Design the main frame of a riser cage that plugs into a 1U server; 50,000 a year. In mm: x from the middle of the upright 1.57 riser board, y from the rear wall's outside, z from the motherboard.

- Lid at z 36.25; it must earth the frame.
- Foot lands on a plate at z 0.5. Latch sleeve: 5.6 hole at x 13.5, y 222.2; pull 30 N.
- Full-height PCIe card on the −x side: opening 89.9 x 12.06, centre z 24.7; flange seat x −109.1, M3 at y −4.1, z 15.5.
- Board fixings (y, z): 38.5, 28; 127, 30.4; 205.6, 30.4; 205.6, 16. Its top edge reaches z 35.7 from y 47 to 105.
- Card insertion: 94 N toward +x at y 90, z 17.5; 56 N toward −x at y 77, z 31.
- Drive post: y 223.8, z 22.4.
- Hands lift the cage by this part, forward of the cards, which end near y 170.
- Second-slot bracket: M3 at x 3.8, y 16, z 8.7 and 28; countersunk M2.5 at x 12.1, y 111.2, z 30.6. Its two bosses stand 0.1 from the board's +x face at y 66 and 84, z 19.5.
- Chassis guides: rear corner y −13.5; front y 256.5, x 0.

One folded sheet joins lid, card, board and latch plate, so few joints add tolerance. I use 1.0 mm pre-galvanised steel from a progressive die: at this volume a dozen bends by hand would cost too much.

The top plate lies at z 36. Pips 0.25 high meet the lid, and six tongues with 0.35 dimples are bent 0.1 by it for earthing. The window is 14.2 high and 12.4 at its narrowest, which clears the connector opening. Its lower flange stops 5 short of the ear, clear of the PCIe bracket's wide head.

The spine wall carries three board standoffs and the drive post. A boss on it, at y 129.5, stands 0.1 from the board and backs only the forward end of the 94 N push; the second-slot bracket's two bosses, nearer the push's middle, must back the rest. The top plate's edge stands 0.1 from the board against the 56 N.

The leg to the foot is 14 wide. A 30 N pull at a 9.2 lever gives 118 MPa. The top plate's free edge, opposite the spine wall, is hemmed for the hand.

The part in FreeCAD (millimetres):

```python
"""Frame."""

import math

import FreeCAD as App
import Part
from FreeCAD import Vector

SHEET, BEND_R = 1.0, 1.0
R = BEND_R + SHEET
PAD_T = 0.5
BOARD_T = 1.57
FACE = BOARD_T / 2
KEY_FROM_BRACKET = 59.05
FULL_SEAT = 108.3
BRACKET_W, SCREW_FROM_BRACKET = 18.42, 5.08
BRACKET_HEAD_ROOM = 5  # from the seat to the lower flanges: a PCIe bracket is 21.59 wide for its first 4.56
CARD_OFF_CENTRE = BRACKET_W / 2 - 2.84 + FACE
TOP, RAIL_Z, FLANGE_W = 36, 12.8, 6
WINDOW_H, CORNER_H = 14.2, 12.4  # the windows narrow where they run round into the ears, and still pass a port of 12.06
FULL_Z, FULL_END_X = 24.7, -8.6
HAUNCH_X, HAUNCH_H = -22, 12.6  # the rails above and below the window deepen at their root
FULL_EAR_X, FULL_EAR_Y = -FACE - FULL_SEAT, -13.5
FULL_SCREW = (SHEET - SCREW_FROM_BRACKET, FULL_Z - BRACKET_W / 2)
RAIL_HOLE_X, RAIL_PITCH, RAIL_HOLE_W, RAIL_HOLES = -102.8, 3.9, 2.3, 25
VENT_AT, VENT_PITCH, VENT_W = (-100, 29), 5.2, 4
VENTS_IN_ROW = (9, 10, 12, 13, 14, 15, 16, 16)
TONGUE_AT, TONGUE_PITCH, TONGUE_ANGLE, TONGUE_COUNT, TONGUE_L = (-94.7, 7.2), 15.3, 35, 6, 11.5
DIMPLE, PIP, PIP_AT = (1.4, 0.35), (1, 0.25), 14  # the lid presses each tongue's dimple down until it rests on the pips
HEM_X, HEM_Y, HEM_R, HEM_L = -18, (176, 252), 0.8, 4  # beyond the cards' end, the edge that the cage is lifted by is hemmed under
TOE_PAD_AT, TOE_PAD, TOE_PAD_H = (-2.2, 21.6), (5.2, 6.6, 0.8), 0.2
TOE_SLOT_AT = (FULL_END_X + 1.9, 26.2)
EAR_HOLES = [(-109.8, 8), (-109.3, 19.3)]
TOP_SLOT = (-9.7, 16, 4.6, 19)
BACKING_D, BACKING_GAP = 2.2, 0.1  # a boss and an edge of sheet stand close behind the board where cards are pushed in
STANDOFF_D, SHORT_STANDOFF, LONG_STANDOFF = 4.2, 3, 4  # self-clinching standoffs M3
TAB_X = FACE + SHORT_STANDOFF  # outside of the two tabs that carry the low-profile bracket
SPINE_X = FACE + LONG_STANDOFF  # outside of the spine wall
SPINE_Y, SPINE_Z = (119.5, 248.5), 10
SPINE_WINDOW = (236.2, 24.7, 12.4, 15)
STEP_X, STEP_Y = 12.1, (106, 116.4)
STEP_SCREW = (111.2, 30.6)
LEG_Y, FOOT_X = (215, 229), 18
FRONT_Y, GUIDE_Z, GUIDE_BOSS, GUIDE_HOLE = 256.5, 21.8, (5.2, 0.5), 2.5
LOW_TAB_Y, LOW_TAB_Z = (11.5, 20.5), 5
BRACKET_SCREWS = [(16, 8.7), (16, 28)]
TAB_MOUNT = (38.5, 28)
SPINE_MOUNTS = [(127, 30.4), (205.6, 30.4), (205.6, 16)]
COLLAR_H = 1.1
SIDE_Y = (11.5, 44.5)
FULL_KEY = (SHEET + TOE_PAD_H + KEY_FROM_BRACKET, FULL_Z - CARD_OFF_CENTRE)  # the x16 socket on the far face
SPINE_BACKING = (129.5, FULL_KEY[1])
DRIVE_L = 110
DRIVE_AT = (113.8, 22.4)
SEAT_D = 5.4
DRIVE_SCREW = (DRIVE_AT[0] + DRIVE_L, DRIVE_AT[1])
CAPTIVE_AT = (13.5, 222.2)
FOOT_HOLE = 5.6
X, Y, Z = Vector(1, 0, 0), Vector(0, 1, 0), Vector(0, 0, 1)


def at_x(x):
    """Placement in y and z that faces +x."""
    return App.Placement(Vector(x, 0, 0), App.Rotation(Y, Z, X))


def at_y(y):
    """Placement in x and z that faces -y."""
    return App.Placement(Vector(0, y, 0), App.Rotation(X, Z, -Y))


def at_z(z):
    return App.Placement(Vector(0, 0, z), App.Rotation())


def row(first, pitch, count):
    return [first + i * pitch for i in range(count)]


def facing(x, at, way=1):
    """Point at x, and a direction toward +x or -x."""
    return Vector(x, *at), X * way


def outline(place, *corners):
    """Face within corners (u, v) and rounded corners (u, v, radius)."""
    path = []
    for i, (u, v, *rounding) in enumerate(corners):
        corner = Vector(u, v, 0)
        if not rounding:
            path.append([place.multVec(corner)])
            continue
        radius = rounding[0]
        back = (Vector(*corners[i - 1][:2], 0) - corner).normalize()
        ahead = (Vector(*corners[(i + 1) % len(corners)][:2], 0) - corner).normalize()
        half_angle = back.getAngle(ahead) / 2
        start = corner + back * (radius / math.tan(half_angle))
        end = corner + ahead * (radius / math.tan(half_angle))
        middle = corner + (back + ahead).normalize() * (radius / math.sin(half_angle) - radius)
        path.append([place.multVec(point) for point in (start, middle, end)])
    edges = []
    for i, points in enumerate(path):
        edges.append(Part.makeLine(path[i - 1][-1], points[0]))
        if len(points) == 3:
            edges.append(Part.Arc(*points).toShape())
    return Part.Face(Part.Wire(edges))


def rounded_rect(place, u, v, width, height, radius):
    return outline(place, *[(u + i * width / 2, v + j * height / 2, radius) for i, j in ((-1, -1), (1, -1), (1, 1), (-1, 1))])


def bend(start, run, heading, toward, angle=90, leg=0, r=BEND_R):
    """Sheet whose outer face leaves the line from start along run, turns from heading toward one side, and runs on by leg."""

    def on_arc(radius, turn, along=0):
        turn = math.radians(turn)
        u = radius * math.sin(turn) + along * math.cos(turn)
        v = r + SHEET - radius * math.cos(turn) + along * math.sin(turn)
        return Vector(*start) + heading * u + toward * v

    outer = [on_arc(r + SHEET, turn) for turn in (0, angle / 2, angle)]
    inner = [on_arc(r, turn) for turn in (angle, angle / 2, 0)]
    end = [outer[-1], inner[0]]
    if leg:
        end[1:1] = [on_arc(r + SHEET, angle, leg), on_arc(r, angle, leg)]
    profile = Part.Wire([
        Part.Arc(*outer).toShape(),
        *[Part.makeLine(a, b) for a, b in zip(end, end[1:])],
        Part.Arc(*inner).toShape(),
        Part.makeLine(inner[-1], outer[0]),
    ])
    return Part.Face(profile).extrude(run)


def collar(body, place, d=3, h=COLLAR_H):
    """Drawn and tapped collar that rises from a sheet's face."""
    point, way = place
    depth = max(h, SHEET)
    body = body.fuse(Part.makeCylinder((d + SHEET) / 2, h, point, way))
    return body.cut(Part.makeCylinder(d / 2, 2 * depth, point - way * depth, way))


def emboss(body, places, d, h):
    """Round bosses with walls at 45 degrees that rise from a sheet's face."""
    for point, way in places:
        body = body.fuse(Part.makeCone(d / 2 + h, d / 2, h, point, way))
        body = body.cut(Part.makeCone(d / 2 + h, d / 2, h, point - way * SHEET, way))
    return body


def rail_holes(xs, z, width=RAIL_HOLE_W, side=1):
    """Vent holes that start at height z in a wall and run through its upper (1) or lower (-1) bend."""
    z0 = z if side > 0 else z - 2 * R
    return [Part.makeBox(width, R, 2 * R, Vector(x - width / 2, 0, z0)) for x in xs]


TONGUE_PLACES = [
    App.Placement(Vector(x, TONGUE_AT[1], TOP), App.Rotation(Z, TONGUE_ANGLE))
    for x in row(TONGUE_AT[0], TONGUE_PITCH, TONGUE_COUNT)
]
DIMPLES, PIPS = ([(place.multVec(Vector(0, y, 0)), Z) for place in TONGUE_PLACES] for y in (0, PIP_AT))
SPINE_BOSS = (BACKING_D, SPINE_X - SHEET - FACE - BACKING_GAP)
SPINE_BOSS_PLACE = facing(SPINE_X - SHEET, SPINE_BACKING, -1)
FRAME_COLLARS = [facing(FULL_EAR_X + SHEET, FULL_SCREW), *[facing(TAB_X - SHEET, at, -1) for at in BRACKET_SCREWS]]
GUIDE_PLACE = (Vector(0, FRONT_Y - SHEET, GUIDE_Z), -Y)
SINK_D, SINK_HOLE = 4.3, 2.9

left, right, notch_x = FULL_EAR_X + R, 2, -4
sill, lintel = FULL_Z - WINDOW_H / 2, FULL_Z + WINDOW_H / 2
crown, floor = TOP - R, RAIL_Z + R
top_x, flange_x, tab_x, spine_x = left + 0.2, FULL_EAR_X + BRACKET_HEAD_ROOM, TAB_X - R, SPINE_X - R
low, high, neck_x = FULL_Z - CORNER_H / 2, FULL_Z + CORNER_H / 2, left + 1.6
ear_y, ear_z, tip_y = SHEET - R, 12.5, FULL_EAR_Y + R
crest_x = -FACE - BACKING_GAP  # this edge backs the board's crest behind the x8 socket
lip_y, guide_w = (250.5, 253.5), 3.7

# Top plate
plate = outline(
    at_z(TOP),
    (top_x, R), (notch_x, R), (notch_x, 5, 1), (-1.1, 7.5, 1), (-1.1, SIDE_Y[0], 0.5), (tab_x, SIDE_Y[0]),
    (tab_x, SIDE_Y[1]), (crest_x, SIDE_Y[1], 0.5), (crest_x, STEP_Y[0], 0.5), (STEP_X - R, STEP_Y[0]),
    (STEP_X - R, STEP_Y[1]), (1.5, STEP_Y[1], 1), (1.5, SPINE_Y[0], 1), (spine_x, SPINE_Y[0]),
    (spine_x, SPINE_Y[1]), (1.5, SPINE_Y[1], 0.5), (1.5, lip_y[0], 0.5), (SPINE_X, lip_y[0]), (SPINE_X, lip_y[1]),
    (guide_w, lip_y[1], 0.5), (guide_w, FRONT_Y - R), (-guide_w, FRONT_Y - R), (-guide_w, lip_y[1], 0.5),
    (-5.5, lip_y[1], 0.5), (-5.5, FRONT_Y, 1), (HEM_X, FRONT_Y, 2), (HEM_X, 161, 30), (-105.8, 71.5, 5),
    (-105.8, 27, 3), (-113, 21, 3), (-113, 3.3, 1), (top_x, 3.3, 0.5)).extrude(Z * -SHEET)
frame = plate.cut(rounded_rect(at_z(TOP), *TOP_SLOT, 1).extrude(Z * -SHEET))
frame = frame.fuse(bend((HEM_X, HEM_Y[0], TOP), Y * (HEM_Y[1] - HEM_Y[0]), -X, -Z, 180, HEM_L, r=HEM_R))

# Rear wall with the window for a full-height PCIe bracket, 120 x 18.42 x 0.86
frame = frame.fuse(bend((top_x, R, TOP), X * (notch_x - top_x), -Y, -Z))
half = [(left, CORNER_H / 2), (neck_x, CORNER_H / 2, 1), (neck_x + 1.3, WINDOW_H / 2, 1),
        (HAUNCH_X - 4, WINDOW_H / 2, 2), (HAUNCH_X, HAUNCH_H / 2, 2), (FULL_END_X, HAUNCH_H / 2, 0.8)]
window = [(x, FULL_Z + side * z, *r) for side in (1, -1) for x, z, *r in half[::side]]
wall = outline(
    at_y(0), (left, crown), *window, (left, floor), (right, floor), (right, 27.3, 0.5), (notch_x, 27.3, 3), (notch_x, crown)
).extrude(Y * SHEET)
slot_at, slot_r = Vector(TOE_SLOT_AT[0], 0, TOE_SLOT_AT[1]), 1.5 / 2
slot_up, slot_side = Z * (7 / 2 - slot_r), X * slot_r
toe_slot = Part.Wire([
    Part.Arc(slot_at + slot_up + slot_side, slot_at + Z * (7 / 2), slot_at + slot_up - slot_side).toShape(),
    Part.makeLine(slot_at + slot_up - slot_side, slot_at - slot_up - slot_side),
    Part.Arc(slot_at - slot_up - slot_side, slot_at - Z * (7 / 2), slot_at - slot_up + slot_side).toShape(),
    Part.makeLine(slot_at - slot_up + slot_side, slot_at + slot_up + slot_side),
])
frame = frame.fuse(wall.cut(Part.Face(toe_slot).extrude(Y * SHEET)))
# embossed pad that bears on the bracket's toe
toe_pad = rounded_rect(
    at_y(SHEET / 2),
    *TOE_PAD_AT, TOE_PAD[0] + 2 * TOE_PAD_H, TOE_PAD[1] + 2 * TOE_PAD_H, TOE_PAD[2] + TOE_PAD_H,
).extrude(Y * (SHEET / 2 + TOE_PAD_H))
toe_pad = toe_pad.makeChamfer(TOE_PAD_H, [edge for edge in toe_pad.Edges if edge.BoundBox.YMin > SHEET])
frame = frame.fuse(toe_pad).cut(toe_pad.translated(Vector(0, -SHEET, 0)))
frame = frame.fuse(bend((flange_x, 0, floor), X * (right - flange_x), -Z, Y))
frame = frame.fuse(
    outline(at_z(RAIL_Z),
            (flange_x, R), (right, R), (right, FLANGE_W + R, 0.5), (-0.5, FLANGE_W + R, 0.5), (-0.5, LOW_TAB_Y[0], 0.5), (tab_x, LOW_TAB_Y[0]),
            (tab_x, LOW_TAB_Y[1]), (-7, LOW_TAB_Y[1], 2), (-7, FLANGE_W, 2), (flange_x, FLANGE_W, 1))
    .extrude(Z * SHEET)
)

# Ear: seat of the card's flange, and pointed guide for the chassis
for z0, z1 in ((floor, low), (high, crown)):
    frame = frame.fuse(bend((left, SHEET, z0), Z * (z1 - z0), -X, -Y))
frame = frame.fuse(
    outline(at_x(FULL_EAR_X),
            (ear_y, crown), (ear_y, TOP, 0.5), (tip_y + 0.6, TOP), (tip_y, TOP - 0.6), (tip_y, ear_z), (ear_y, ear_z, 0.5), (ear_y, low),
            (tip_y + 1.2, low, 1), (tip_y + 1.2, lintel, 1.5), (ear_y - 2, lintel, 1), (ear_y, high))
    .extrude(X * SHEET)
)
frame = frame.fuse(bend((FULL_EAR_X + SHEET, tip_y, ear_z), Z * (TOP - 0.6 - ear_z), -Y, -X))
tip_x = FULL_EAR_X + SHEET - R
frame = frame.fuse(
    outline(at_y(FULL_EAR_Y),
            (tip_x, TOP - 0.6), (tip_x - 0.6, TOP), (-117, TOP, 1), (-117, 25.2, 2), (tip_x - 1, ear_z, 0.5), (tip_x, ear_z))
    .extrude(Y * SHEET)
)

# Tabs for the low-profile bracket and the board
frame = frame.fuse(bend((tab_x, LOW_TAB_Y[0], RAIL_Z + SHEET), Y * (LOW_TAB_Y[1] - LOW_TAB_Y[0]), X, -Z))
frame = frame.fuse(bend((tab_x, SIDE_Y[0], TOP), Y * (SIDE_Y[1] - SIDE_Y[0]), X, -Z))
low_tab_z = RAIL_Z + SHEET - R
frame = frame.fuse(
    outline(at_x(TAB_X),
            (LOW_TAB_Y[0], low_tab_z), (LOW_TAB_Y[0], LOW_TAB_Z, 3), (LOW_TAB_Y[1], LOW_TAB_Z, 3), (LOW_TAB_Y[1], low_tab_z))
    .extrude(X * -SHEET)
)
frame = frame.fuse(
    outline(at_x(TAB_X), (SIDE_Y[0], crown), (SIDE_Y[0], 22.5, 2), (SIDE_Y[1], 22.5, 2), (SIDE_Y[1], crown))
    .extrude(X * -SHEET)
    .cut(Part.makeCylinder(STANDOFF_D / 2, SHEET, Vector(TAB_X - SHEET, *TAB_MOUNT), X))
)
for place in FRAME_COLLARS:
    frame = collar(frame, place)

# Tab for the second-slot bracket's countersunk screw
frame = frame.fuse(bend((STEP_X - R, STEP_Y[0], TOP), Y * (STEP_Y[1] - STEP_Y[0]), X, -Z))
frame = frame.fuse(
    outline(at_x(STEP_X),
            (STEP_Y[0], crown), (STEP_Y[0], 26.4, 1), (STEP_Y[0] + 2.2, 24.4, 1), (STEP_Y[1] - 2.2, 24.4, 1), (STEP_Y[1], 26.4, 1), (STEP_Y[1], crown))
    .extrude(X * -SHEET)
    .cut(Part.makeCylinder(SINK_HOLE / 2, SHEET, Vector(STEP_X, *STEP_SCREW), -X))
    .cut(Part.makeCone(SINK_D / 2, 0, SINK_D / 2, Vector(STEP_X, *STEP_SCREW), -X))
)

# Spine wall, leg and foot
frame = frame.fuse(bend((spine_x, SPINE_Y[0], TOP), Y * (SPINE_Y[1] - SPINE_Y[0]), X, -Z))
spine = outline(
    at_x(SPINE_X),
    (SPINE_Y[0], crown), (SPINE_Y[0], SPINE_Z, 2), (LEG_Y[0], SPINE_Z, 1), (LEG_Y[0], PAD_T + R), (LEG_Y[1], PAD_T + R),
    (LEG_Y[1], SPINE_Z, 1), (SPINE_Y[1], SPINE_Z, 2), (SPINE_Y[1], crown)).extrude(X * -SHEET)
spine = spine.cut(rounded_rect(at_x(SPINE_X), *SPINE_WINDOW, 2).extrude(X * -SHEET))
for at in SPINE_MOUNTS:
    spine = spine.cut(Part.makeCylinder(STANDOFF_D / 2, SHEET, Vector(SPINE_X - SHEET, *at), X))
spine = spine.cut(Part.makeCylinder(SEAT_D / 2, SHEET, Vector(SPINE_X - SHEET, *DRIVE_SCREW), X))
frame = frame.fuse(spine)
frame = emboss(frame, [SPINE_BOSS_PLACE], *SPINE_BOSS)
frame = frame.fuse(bend((SPINE_X - SHEET, LEG_Y[0], PAD_T + R), Y * (LEG_Y[1] - LEG_Y[0]), -Z, X))
heel_x = SPINE_X - SHEET + R
frame = frame.fuse(
    outline(at_z(PAD_T), (heel_x, LEG_Y[0]), (FOOT_X, LEG_Y[0], 3), (FOOT_X, LEG_Y[1], 3), (heel_x, LEG_Y[1]))
    .extrude(Z * SHEET)
    .cut(Part.makeCylinder(FOOT_HOLE / 2, SHEET, Vector(*CAPTIVE_AT, PAD_T)))
)

# Front guide and lip
frame = frame.fuse(bend((-guide_w, FRONT_Y - R, TOP), X * (2 * guide_w), Y, -Z))
half = [(guide_w, crown), (guide_w, 31, 1), (4.5, 30, 1), (4.5, 18.6, 1), (1, 14.6, 1)]
frame = frame.fuse(outline(at_y(FRONT_Y), *half, *[(-c[0], *c[1:]) for c in reversed(half)]).extrude(Y * -SHEET))
frame = emboss(frame, [GUIDE_PLACE], *GUIDE_BOSS)
frame = frame.cut(Part.makeCylinder(GUIDE_HOLE / 2, 2 * SHEET, Vector(0, FRONT_Y, GUIDE_Z), -Y))
frame = frame.fuse(bend((SPINE_X, lip_y[0], TOP), Y * (lip_y[1] - lip_y[0]), X, -Z, 45, 1.5))

# Dimples, vents and openings
frame = emboss(frame, DIMPLES, *DIMPLE)
frame = emboss(frame, PIPS, *PIP)
holes = row(RAIL_HOLE_X, RAIL_PITCH, RAIL_HOLES)
frame = frame.cut(rail_holes(holes, lintel + 1.2))
frame = frame.cut(rail_holes(holes[1:3] + holes[5:16] + holes[18:24], sill - 1.2, side=-1))
frame = frame.cut(rail_holes([holes[0] + SHEET / 2], sill - 1.2, RAIL_HOLE_W - SHEET, -1))  # narrower, to leave a web where the flange starts
frame = frame.cut(rail_holes([holes[i] + RAIL_PITCH / 2 for i in (3, 16)], sill - 1.2, 5, -1))
vents = [(VENT_AT[0] + i * VENT_PITCH, VENT_AT[1] + j * VENT_PITCH) for j, n in enumerate(VENTS_IN_ROW) for i in range(n)]
frame = frame.cut([rounded_rect(at_z(TOP), x, y, VENT_W, VENT_W, 0.5).extrude(Z * -SHEET) for x, y in vents])
frame = frame.cut([Part.makeCylinder(1.7, SHEET, Vector(x, y, TOP - SHEET)) for x, y in EAR_HOLES])
for place in TONGUE_PLACES:  # tongues that earth the cage on the server's lid
    frame = frame.cut(
        outline(place,
                (-3.4, TONGUE_L, 0.6), (-3.4, -3.3, 2.5), (3.4, -3.3, 2.5), (3.4, TONGUE_L, 0.6),
                (2, TONGUE_L, 0.6), (2, -2, 1.5), (-2, -2, 1.5), (-2, TONGUE_L, 0.6))
        .extrude(Z * -SHEET)
    )
frame = frame.cut(
    outline(at_z(TOP), (-25.5, 27, 3), (-18.5, 27, 3), (-17, 33.5, 2), (-5, 33.5, 3), (-5, 41, 3), (-25.5, 41, 5))
    .extrude(Z * -SHEET)
)  # opening in the top plate

result = frame.removeSplitter()
Part.show(result)
```
